Design the outer wall of a serving robot's base. Chairs will knock it. Datum: floor, midway between the wheels; y rearward.

- Bottom cover: ends at z 54, 490×510 in plan, bowed ends, round corners; a lip 1.35 thick stands 2.7 above it, its outer face 1.65 inside the outline.
- Deck: 3 mm plate, top at z 250, on 1 mm sealing tape.
- Steel plate inside: top at z 189, M3 threads at (±212,±142).
- Uprights: pass the rim at x 213 to 232, y −31 to 41, each with a 5 mm cable behind.
- Lidar at (0,−212): scans between z 158 and 178, forward and 3° behind abeam.
- Depth camera: 68×18 face at (0,−225,230), looking 20° up.
- Battery: 150×76, underside at z 92, leaves rearward with a 204 mm strap.
- Rear controls: three, at x −30, 0 and 30, z 207; panel screws at x ±112, z 212.

5 to 35 °C; 4,000 a year.

One closed ring has no vertical seams to leak or rattle, and at 4,000 a year a large mould with slides pays. The material is PC-ABS, 3.6 mm thick for the knocks.

The wall leans in 3°, which is also its draft. A ledge under the rim, reaching 16 mm in from the outline, carries the deck's tape; it is broken only by notches for the uprights.

The lidar slot wraps round to y −176. The camera looks out of a scoop tilted 20°, so its window lies square to its view. Behind, a 216 × 82 mm doorway passes battery and strap, and a 256 × 56 mm bay gives access to the controls and panel screws.

Four hollow posts stand on the steel plate. Their screw slots point to the middle. At 255 mm out, 0.1% shrinkage spread and 20 K of heat move a post about 0.6 mm; the slots allow 0.9 mm, so the shell stays centred.

The model, in CadQuery:

```python
"""Shell."""

import cadquery as cq
from math import cos, radians, sin, sqrt, tan

SIDES = (1, -1)  # the robot's left is +x; the screen faces -y
CLEARANCE = {3: 3.4, 4: 4.5, 5: 5.5, 6: 6.6, 8: 9}  # ISO 273 medium
WALL, COVER_WALL, SEAM, DRAFT = 3, 2.5, 0.3, 1
WELL_DRAFT = 1.5
SHUT_OFF = 3
SLOT_Z = 158
SLOT_TOP = 178
DECK_Z = 250
BELT_Z = 54  # the tucked-in edge parts from the shell at its widest line, so that both leave their moulds
HALF_WIDTH, HALF_LENGTH, BOW_R, CORNER_R = 235, 245, 900, 100  # at the deck
WALL_LEAN = 3
SLOT_END_Y, SLOT_END_SLANT = -176, 16
RIM_BLEND, SCOOP_BLEND, LIP_BLEND, WINDOW_BLEND = 2, 4, 2, 1.5
SHELL_WALL, LEDGE, LAP = 3.6, 16, 3
LEDGE_NOTCH, CORE_PLAY = (-42, 52), 1  # the uprights' cores pass the shell's rim with this play
TAPE = (5, 1)
LEDGE_Z = DECK_Z - WALL - TAPE[1]
SCOOP_Y, SCOOP_Z, SCOOP_TILT, SCOOP_HALF, SCOOP_FLARE = -237, 215, 20, 41, 52
WINDOW, WINDOW_UP = (68, 22), 17
SHELL_SCREWS = [(s * 212, t * 142) for s in SIDES for t in SIDES]
SHRINK_SLOT = 4.8  # shell and deck are screwed down in slots that point to the middle, and so stay centred however they shrink
WELL_R = 7
WELL_FLOOR_R = 1
BAY = (256, 56)
BAY_Z = 213
BAY_R = 4
DOORWAY = (216, 82)
DOORWAY_Z = 131
INNER_X = 211
PLATE_Z = 186
PLATE_T = 3
PLATE_TOP = PLATE_Z + PLATE_T
CORE_X = INNER_X + COVER_WALL
CORE = (18, 70)


def outline(workplane, corners):
    """A closed outline through corners (x, y) or (x, y, radius)."""
    points = [cq.Vector(c[0], c[1]) for c in corners]
    path = workplane
    for k, corner in enumerate(corners):
        here, radius = points[k], corner[2] if len(corner) > 2 else 0
        back, on = (points[k - 1] - here).normalized(), (points[(k + 1) % len(points)] - here).normalized()
        half = back.getAngle(on) / 2
        reach = radius / tan(half) if radius else 0
        start, end = here + back * reach, here + on * reach
        path = path.lineTo(start.x, start.y) if k else path.moveTo(start.x, start.y)
        if radius:
            crown = here + (back + on).normalized() * (radius / sin(half) - radius)
            path = path.threePointArc((crown.x, crown.y), (end.x, end.y))
    return path.close()


def both_sides(half):
    """Corners of the +x half, followed by their mirror images."""
    return [*half, *((-c[0], *c[1:]) for c in reversed(half))]


def pad(workplane, width, height, radius):
    return outline(workplane, [(s * width / 2, t * height / 2, radius) for s, t in ((1, 1), (-1, 1), (-1, -1), (1, -1))])


def wells(spots, depth):
    """Hollow posts with a screw seat at the bottom, and the bores that hollow them: they stand on the upper plate."""
    posts = (
        cq.Workplane("XY", origin=(0, 0, PLATE_TOP))
        .pushPoints(spots)
        .circle(WELL_R)
        .extrude(depth - 0.5, taper=-WELL_DRAFT)
    )
    bores = (
        cq.Workplane("XY", origin=(0, 0, PLATE_TOP + COVER_WALL))
        .pushPoints(spots)
        .circle(WELL_R - 2)
        .extrude(depth + 5, taper=-WELL_DRAFT)
        .faces("<Z")
        .edges()
        .fillet(WELL_FLOOR_R)
    )
    return posts, bores


def shrink_slot(x, y):
    """Slot in the floor of a well that stands on the upper plate"""
    plane = cq.Plane(origin=(x, y, PLATE_TOP), xDir=(x, y, 0), normal=(0, 0, 1))
    return cq.Workplane(plane).slot2D(SHRINK_SLOT, CLEARANCE[3]).extrude(COVER_WALL)


def plan(z, inset=0.0):
    """The base seen from above at height z: straight sides, bowed ends, round corners."""
    grow = (DECK_Z - z) * tan(radians(WALL_LEAN)) - inset
    corner_x, bow_y = HALF_WIDTH - CORNER_R, HALF_LENGTH - BOW_R
    centre = cq.Vector(corner_x, bow_y + sqrt((BOW_R - CORNER_R) ** 2 - corner_x**2))
    toward = (centre - cq.Vector(0, bow_y)).normalized()
    side, crown, joint = (
        centre + way.normalized() * (CORNER_R + grow) for way in (cq.Vector(1, 0), cq.Vector(1, 0) + toward, toward)
    )
    path = cq.Workplane("XY", origin=(0, 0, z)).moveTo(side.x, -side.y)
    for s in SIDES:
        path = (
            path.lineTo(s * side.x, s * side.y)
            .threePointArc((s * crown.x, s * crown.y), (s * joint.x, s * joint.y))
            .threePointArc((0, s * (HALF_LENGTH + grow)), (-s * joint.x, s * joint.y))
            .threePointArc((-s * crown.x, s * crown.y), (-s * side.x, s * side.y))
        )
    return path.close()


def hull(bottom, top, inset=0.0):
    """The leaning wall of the base between two heights, as a solid."""
    return plan(bottom, inset).extrude(top - bottom, taper=WALL_LEAN)


def ledge_opening():
    """The opening in the shell's ledge, with a lug at each screw"""
    front = cq.Workplane("XY", origin=(0, SCOOP_Y + 26 - 100, DECK_Z)).rect(600, 200).extrude(-SHELL_WALL)
    lugs = (
        cq.Workplane("XY", origin=(0, 0, DECK_Z))
        .pushPoints([(x + (10 if x > 0 else -10), y) for x, y in SHELL_SCREWS])
        .slot2D(20 + 24, 24)
        .extrude(-SHELL_WALL)
    )
    opening = plan(DECK_Z, LEDGE).extrude(-SHELL_WALL).cut(front).cut(lugs)
    return opening.translate((0, 0, LEDGE_Z - DECK_Z))


def core_notches():
    """The ledge's only gaps: one for each upright's core and its cable"""
    (front, rear), sections = LEDGE_NOTCH, []
    for z in (DECK_Z - 25, DECK_Z):
        x, wider = CORE_X + CORE[0] + CORE_PLAY + (DECK_Z - z) * tan(radians(0.6)), (LEDGE_Z - z) * tan(radians(SHUT_OFF))
        corners = both_sides([(x, front - wider), (x, rear + wider)])
        sections.append(outline(cq.Workplane("XY", origin=(0, 0, z)), corners).val())
    return cq.Workplane(obj=cq.Solid.makeLoft(sections, True))


def scoop_plane(behind=0.0):
    """The back of the camera scoop: y runs up its slope, z looks forward and upward."""
    c, s = cos(radians(SCOOP_TILT)), sin(radians(SCOOP_TILT))
    return cq.Plane(origin=(0, SCOOP_Y + behind * c, SCOOP_Z - behind * s), xDir=(1, 0, 0), normal=(0, -c, s))


def scoop(grow=0.0):
    depth, height = 30, 90

    def section(behind, half, floor, radius):
        corners = both_sides([(half, floor, radius), (half + 0.3 * (height - floor), height)])
        return outline(cq.Workplane(scoop_plane(behind)), corners).val()

    back = SCOOP_HALF + grow / 2
    sections = [
        section(grow, back, -0.6 * grow, 12 + grow / 2),
        section(grow - depth, back + depth * tan(radians(SCOOP_FLARE)) - 6, -0.6 * grow - 0.6 * depth, 22),
    ]
    middle = scoop_plane(grow).toWorldCoords((0, 40, 0)).toTuple()
    return (
        cq.Workplane(obj=cq.Solid.makeLoft(sections, True))
        .faces(cq.selectors.NearestToPointSelector(middle))
        .edges("not >Z")
        .fillet(6 + grow)
    )


def shell_body(inset=0.0):
    return hull(BELT_Z, DECK_Z - (WALL + inset if inset else 0), inset).cut(scoop(inset))


def looking_back(depth, z):
    """A workplane inside the rear wall that looks outward."""
    return cq.Workplane(cq.Plane(origin=(0, HALF_LENGTH - depth, z), xDir=(-1, 0, 0), normal=(0, 1, 0)))


def front_windows():
    """The camera window and the lidar slot."""
    centre = scoop_plane().toWorldCoords((0, WINDOW_UP, 0))
    width, height = WINDOW[0] - 0.4, WINDOW[1] * cos(radians(SCOOP_TILT)) - 0.4
    low, high, end = SLOT_Z, SLOT_TOP, SLOT_END_Y
    slot = [(-300, low - 1.2), (end, low, 2.5), (end - SLOT_END_SLANT, high, 8), (-300, high + 1.2)]
    camera = pad(
        cq.Workplane("XZ", origin=(0, centre.y + 9, centre.z)), width, height, height / 2 - 0.1
    ).extrude(80, taper=-DRAFT)
    lidar = outline(cq.Workplane("YZ", origin=(-300, 0, 0)), slot).extrude(600)
    return camera, lidar


def rear_windows():
    """The service bay and the battery's doorway"""
    bay = pad(looking_back(25, BAY_Z), *BAY, BAY_R).extrude(80, taper=-DRAFT)
    door = pad(looking_back(15, DOORWAY_Z), *DOORWAY, 4).extrude(70, taper=-DRAFT)
    return bay, door


def deck_outline(inset):
    """The deck's edge: the shell's rim, less the camera scoop."""
    return plan(DECK_Z, inset).extrude(-WALL).cut(scoop(inset)).faces(">Z").val()


def edges_between(body, one, other):
    """The edges in which the surfaces of two solids meet, at the front."""
    skins = [solid.shells().val() for solid in (one, other)]

    def shared(edge):
        middle = edge.positionAt(0.5)
        spot = cq.Vertex.makeVertex(*middle.toTuple())
        return middle.y < 0 and all(skin.distance(spot) < 0.01 for skin in skins)

    return body.edges().filter(shared)


wall, (camera, lidar) = hull(BELT_Z, DECK_Z + 5), front_windows()

shell = shell_body()
shell = edges_between(shell, wall, scoop()).fillet(SCOOP_BLEND)
shell = shell.faces(">Z").edges().fillet(RIM_BLEND)
shell = shell.cut(camera).cut(lidar)
shell = edges_between(shell, scoop(), camera).fillet(WINDOW_BLEND)
shell = edges_between(shell, wall, lidar).fillet(LIP_BLEND)
shell = shell.cut(shell_body(SHELL_WALL))
shell = shell.cut(plan(BELT_Z, (WALL - SEAM) / 2).extrude(LAP, taper=WALL_LEAN))
shell = shell.cut(cq.Solid.extrudeLinear(deck_outline(WALL), cq.Vector(0, 0, -WALL)))
shell = shell.cut(cq.Solid.extrudeLinear(deck_outline(WALL + 0.1), cq.Vector(0, 0, LEDGE_Z - DECK_Z)))
shell = shell.cut(ledge_opening())
for window in rear_windows():
    shell = shell.cut(window)
shell = shell.cut(core_notches())

posts, bores = wells(SHELL_SCREWS, LEDGE_Z - PLATE_TOP)
shell = shell.union(posts).cut(bores)
for x, y in SHELL_SCREWS:
    shell = shell.cut(shrink_slot(x, y))

result = shell
```
